Each of six battery bays in an electric aircraft needs a pair of vertical members between a lower and an upper ring beam. The beams are 40 mm square aluminium tube, 480 mm apart. Measured from mid-height, the members take M6 screws at −190 and −30 mm for the battery's front plate, at 68 mm for a console support and at 176 mm for a contactor box. The screw lines stand 205 mm each side of the bay's centre. A battery 370 mm wide slides between the members, and a tray 390 mm wide joins them from the inside. The battery weighs 37 kg and sees 3.6 g on landing. The yearly need is 120, for outdoor use.

The member is a small rack post: it needs good threads and must leave the battery's way free. Solid flat bar does both with one saw cut and four holes.

I take 20 × 8 mm bar in 6061-T6, cut to 480 mm so that it fits between the beams and can be welded to them. Its 8 mm thickness gives an M6 screw 1.3 diameters of thread, which a thin-walled tube couldn't without inserts.

With its holes on the 205 mm line, the 20 mm width puts the inner edge at 195 mm. That meets the 390 mm tray exactly and leaves the battery 10 mm each side. It also leaves 7 mm of metal beside each thread.

In a landing the battery weighs 37 × 9.81 × 3.6 = 1,310 N. If the four screws carried all of it, each would take 330 N.

The part in CadQuery (millimetres):

```python
"""Upright."""

import cadquery as cq

FRAME_H = 560
BEAM = 40
BAY_HALF_H = FRAME_H / 2 - BEAM
UPRIGHT = 20
UPRIGHT_T = 8
BATTERY_SCREW_Z, LEDGE_SCREW_Z, SWITCHGEAR_Z = (-190, -30), 68, 176
UPRIGHT_HOLE_Z = (*BATTERY_SCREW_Z, LEDGE_SCREW_Z, SWITCHGEAR_Z)

holes = (
    cq.Workplane("YZ")
    .pushPoints([(0, z) for z in UPRIGHT_HOLE_Z])
    .circle(3)
    .extrude(UPRIGHT_T, both=True)
)

upright = cq.Workplane("XY").box(UPRIGHT_T, UPRIGHT, 2 * BAY_HALF_H).cut(holes)

result = upright
```
